Where a hydraulic cylinder is pinned to a rock breaker's boom, its 80 mm wide eye hangs in the middle between two 25 mm steel side plates whose inner faces are 125 mm from the centre plane. This part supports one end of the 75 mm pin, which does not turn in it, and passes half of the cylinder's greatest force of 332 kN into the side plate. The eye needs 2 mm of side clearance, and outside the plate a 100 mm disc on the pin has to lie flat; with four in each machine, 160 are needed a year.

If the pin rested only in the side plates, it would span too far: 166 kN × (137.5 − 20) mm is 19.5 kN m, or about 475 MPa in a 75 mm pin. So the support has to reach in towards the eye.

A thick ring of S355 does that. It is 110 mm outside and 108 mm long, from 42 mm off the centre to flush with the plate's outer face. Even if all the load hung on its inner end, 83 mm from the plate, it would see 13.8 × 10⁶ / 102,400 = 135 MPa.

It is turned with a 70 mm bore, welded into the plate and then bored to the drawn 75 mm in line with its partner, because the weld shifts it. The outer end has an 8 mm bevel, so that the weld can be dressed flush under the disc. Inside, the ring stands proud for a fillet. As the pin is still, no bush is needed.

CAD program (CadQuery, mm):

```python
"""Boom boss, with its bore as finished after welding. z = 0 is its inner end, 42 mm from the centre plane; z runs outward."""

import cadquery as cq

EYE_PIN = 75
WELD_BEVEL = 8
CHEEK_T, FORK_INNER = 25, 125
FORK_OUTER = FORK_INNER + CHEEK_T
BOSS_D = 110
EYE_GAP = 42


def boss(half):
    """It stands proud for a fillet inside the fork, and is bevelled where it ends flush outside."""
    return (
        cq.Workplane("XY")
        .circle(BOSS_D / 2)
        .extrude(half - EYE_GAP)
        .faces("<Z").edges().chamfer(1)
        .faces(">Z").edges().chamfer(WELD_BEVEL)
        .faces(">Z").workplane().hole(EYE_PIN)
        .edges("%CIRCLE").edges(cq.selectors.RadiusNthSelector(0)).chamfer(1)
    )


result = boss(FORK_OUTER)
```
